- Gearbox at the end of a leg's thigh; a bevel pair in it turns the knee.
- Datum: the thigh flange's face and the thigh's axis.
- Flange: 24 mm pilot bore; four M2.5 screws, 20 x 36 mm (36 along the knee axis), reaching 5 mm in.
- Knee axis: 17 mm up. Two flanged bearings 8 x 16 x 5 mm (flange 18 x 1.1), outer faces 51.2 mm apart; one locates, one floats.
- Pinion bearing: 19 x 5 mm with a 21 x 1 mm flange, from -4 to +1 mm.
- Wheel: 15.4 mm tip radius, rim 7 mm to one side. Potentiometer: 22 x 5.5 mm, with a flat 10 mm from its centre that sets its angle.
- Leads: a flat cable 11.2 mm off axis; two 1.3 mm leads toward the foot, in a 5 mm rubber sleeve.
- Knee board: 33.6 x 11 x 1.6 mm, its underside 24 mm up; the leads meet on it.
- Cover: 47 x 41 mm inside (47 along the knee axis), its rim 27 mm up; six M2 screws 30 mm up, two on each long side, 21 mm apart, and one on each short side.
- Room: the fork turns 35 mm from the knee axis.
- Torque 7.2 N m, tooth force 570 N. Dust.
- 12 a year, no tooling.

Three bearings must hold a bevel pair in mesh under 570 N, so the housing is one piece of aluminium 6061-T6, milled and anodised. The pilot and pinion seat are cut together from the base, and both knee seats in line from one side.

It is 49 mm wide, which puts the bearing flanges at 51.2 mm. The walls there are 4 mm thick. One seat is 15.992 mm and grips. The other is 16.012 mm, with a 0.3 mm relief under its flange, and lets the shaft grow.

The pinion bearing sits in a neck that reaches 4 mm into the flange, which brings it under the wheel's rim. The floor lies at 7 mm, so the potentiometer's flat rests on it and sets its angle. The room is 30 mm deep there, too little for the wheel, so a slot widens it to 32 mm and leaves 1.8 mm of wall at its thinnest.

The outside widens from 33 to 43 mm, with room for leads and a spigot for a cover. Pinion, wheel and potentiometer go in from that open end, the knee's shaft and bearings from the sides.

The part in CadQuery (millimetres):

```python
"""Knee housing. Widens from the flange to the cover; the bevel pair and the potentiometer go in from above. The knee bearing at +y locates the shaft, the one at -y floats."""

import cadquery as cq

SEAT = 0.008
SLIP = 0.04
PLAY = 0.1
FLOAT = 0.012
LEAD = 0.3  # lead-in chamfer
POT_FLAT = 10
THIGH = 158
RIBBON_HOLE = 4
BOX_RIBBON_R = 12.5
FLANGE_X = 130
FLANGE_T = 11
FLANGE_BORE = 24
BOX_X, BOX_H, BOX_W, BOX_D, BOX_R, BOX_BASE, BOX_BASE_R = FLANGE_X + FLANGE_T, 27, 49, 43, 8, 33, 12
BOX_SCREWS = (20, 36)
BOX_WALL, BOX_ROOM_R = 4, 4.5
BOX_STEPS = ((THIGH - BOX_X - POT_FLAT, 30), (24, 34))  # floor height and depth of the room, twice; the knee board lies on the upper steps
BOX_PILOT, BOX_WELL, BOX_WELL_Z = 2.2, 29, 2  # pilot in the flange, and the well round the pinion
BOX_NECK, BOX_SINK = (22, 4), 21.5  # the pinion's bearing is sunk under the wheel's rim: a neck below the pilot seats it, a counterbore takes its flange
BOX_SLOT, BOX_SLOT_Y = (32, 10), -7  # widens the room round the wheel's rim
BOX_RELIEF = (18.5, 0.3)  # under the flange of the knee bearing that floats
LIP_H, LIP_W, LIP_D, LIP_R = 6, 47, 41, 8
LID_SCREW_H = 3
LID_SCREW_PITCH = 21
WIRE_HOLE = 5
WIRE_HOLE_AT = (11, 12)
F688_D = 16
F6800_D = 19


def rounded(depth, width, radius):
    return cq.Sketch().rect(depth, width).vertices().fillet(radius)


def level(z):
    return cq.Workplane("XY", origin=(0, 0, z))


def grid(dx, dy, at=(0, 0)):
    return [(at[0] + i * dx / 2, at[1] + j * dy / 2) for i, j in ((-1, -1), (1, -1), (1, 1), (-1, 1))]


def facing(origin, normal):
    return cq.Workplane(cq.Plane(origin=origin, normal=normal))


def lid_holes(width, depth, z):
    """The six screws round the knee cover, on an outline of that size."""
    return [*(facing((x, y, z), (x, 0, 0)) for x, y in grid(depth, LID_SCREW_PITCH)), *(facing((0, s * width / 2, z), (0, s, 0)) for s in (-1, 1))]


pilot, seat, axis = FLANGE_BORE - SLIP, F6800_D - SEAT, THIGH - BOX_X

box = (
    cq.Workplane("XY")
    .placeSketch(
        rounded(BOX_BASE, BOX_W, BOX_BASE_R),
        rounded(BOX_D, BOX_W, BOX_R).moved(cq.Location((0, 0, BOX_H))),
    )
    .loft(ruled=True)
)
box = box.union(level(BOX_H).placeSketch(rounded(LIP_D - PLAY, LIP_W - PLAY, LIP_R)).extrude(LIP_H - PLAY))
for floor, depth in BOX_STEPS:
    box = box.cut(level(floor).placeSketch(rounded(depth, BOX_W - 2 * BOX_WALL, BOX_ROOM_R)).extrude(BOX_H + LIP_H))
box = box.cut(level(BOX_STEPS[0][0]).center(0, BOX_SLOT_Y).slot2D(*BOX_SLOT).extrude(BOX_H))

box = box.union(level(0).circle(pilot / 2).extrude(-BOX_PILOT).faces("<Z").edges().chamfer(LEAD))
box = box.union(level(0).circle(BOX_NECK[0] / 2).extrude(-BOX_NECK[1]))
for d, floor in ((BOX_WELL, BOX_WELL_Z), (BOX_SINK, 0)):
    box = box.cut(level(floor).circle(d / 2).extrude(BOX_H))

# holes through the floor
box = box.copyWorkplane(level(BOX_STEPS[0][0])).hole(seat)
box = box.copyWorkplane(level(BOX_STEPS[0][0])).pushPoints([(-BOX_RIBBON_R, 0)]).hole(RIBBON_HOLE)
box = box.copyWorkplane(level(BOX_STEPS[0][0])).rarray(*BOX_SCREWS, 2, 2).hole(2.5)

# knee bearings
box = box.copyWorkplane(facing((0, -BOX_W / 2, axis), (0, -1, 0))).hole(*BOX_RELIEF)
for side, d, sunk_by in ((1, F688_D - SEAT, 0), (-1, F688_D + FLOAT, BOX_RELIEF[1])):
    box = box.copyWorkplane(facing((0, side * (BOX_W / 2 - sunk_by), axis), (0, side, 0))).cskHole(d, d + 2 * LEAD, 90, 2 * BOX_WALL)

for place in lid_holes(LIP_W, LIP_D, BOX_H + LID_SCREW_H):
    box = box.copyWorkplane(place).hole(2, BOX_WALL + 1)
box = box.copyWorkplane(facing((BOX_D / 2, *WIRE_HOLE_AT), (1, 0, 0))).hole(WIRE_HOLE, 2 * BOX_WALL)

result = box
```
